Over each loading bay of a welding cell sits a removable frame with a window and a door track. You have its short end uprights, which also bolt the frame to the cell's posts.

Heights are above the floor. The frame's lower rail has its top at 2,025 and the upper rail its underside at 2,240. Both rails are 50 mm square and end flush with the upright's outer side. Two M6 bolts run horizontally through each upright into the post, at 2,055 and 2,210, midway in its depth. Shims fill the 2 mm gap between upright and post. If the upright is hollow, a spacer sleeve, 12 mm outside, will be welded into it round each bolt. Frame, window, track and a share of the roof come to about 500 N on four bolts. Two frames a cell and two uprights a frame make 240 a year.

The load is slight, about 125 N a bolt, so the neighbours' 50 mm depth sets the section. I take the same 50 × 50 × 3 S235 tube as the rails, sawn to 215 mm with square ends and welded between them. The faces then run flush for the window.

Each bolt hole is 7 mm and is drilled through both walls in one pass, so the bolt runs straight into the post. Half a millimetre of play all round lets the frame settle as it is shimmed. Tightening an M6 across an open tube would pull the walls in, and the spacer sleeves take that clamp force.

Both holes are 30 mm from their end and on the centre line. The piece is therefore the same either way up and serves at either end of either frame, which matters with 240 a year going through one welding jig.

CAD program (FreeCAD, mm):

```python
"""Transom stile, drawn about its own middle: z = 0 lies 2132.5 above the floor, and x runs along the bolts."""

import FreeCAD as App
import Part
from FreeCAD import Vector

TOP = 2290
POST = 50
LINTEL_Z = 2000  # middle of a transom's lower rail
TRANSOM_BOLTS = (2055, 2210)


def both(size):
    return (-size / 2, size / 2)


def block(x, y, z, r):
    """A block between (from, to) on each axis, with upright corners of radius r."""
    box = Part.makeBox(x[1] - x[0], y[1] - y[0], z[1] - z[0], Vector(x[0], y[0], z[0]))
    middle = (z[0] + z[1]) / 2
    corners = [e for e in box.Edges if abs(e.CenterOfMass.z - middle) < 0.001]
    return box.makeFillet(r, corners)


def tube(w, h, wall, length):
    outside = block(both(w), both(h), both(length), 1.5 * wall)
    inside = block(both(w - 2 * wall), both(h - 2 * wall), both(length), 0.5 * wall)
    return outside.cut(inside)


def upright(w, h, low, high, holes, d):
    """A post between two heights; its holes are given by their height above the floor."""
    post = tube(w, h, 3, high - low)
    drills = [Part.makeCylinder(d / 2, w, Vector(w / 2, 0, z - (low + high) / 2), Vector(-1, 0, 0)) for z in holes]
    return post.cut(drills)


def make_transom_stile():
    return upright(POST, POST, LINTEL_Z + POST / 2, TOP - POST, TRANSOM_BOLTS, 7)


result = make_transom_stile()
Part.show(result)
```
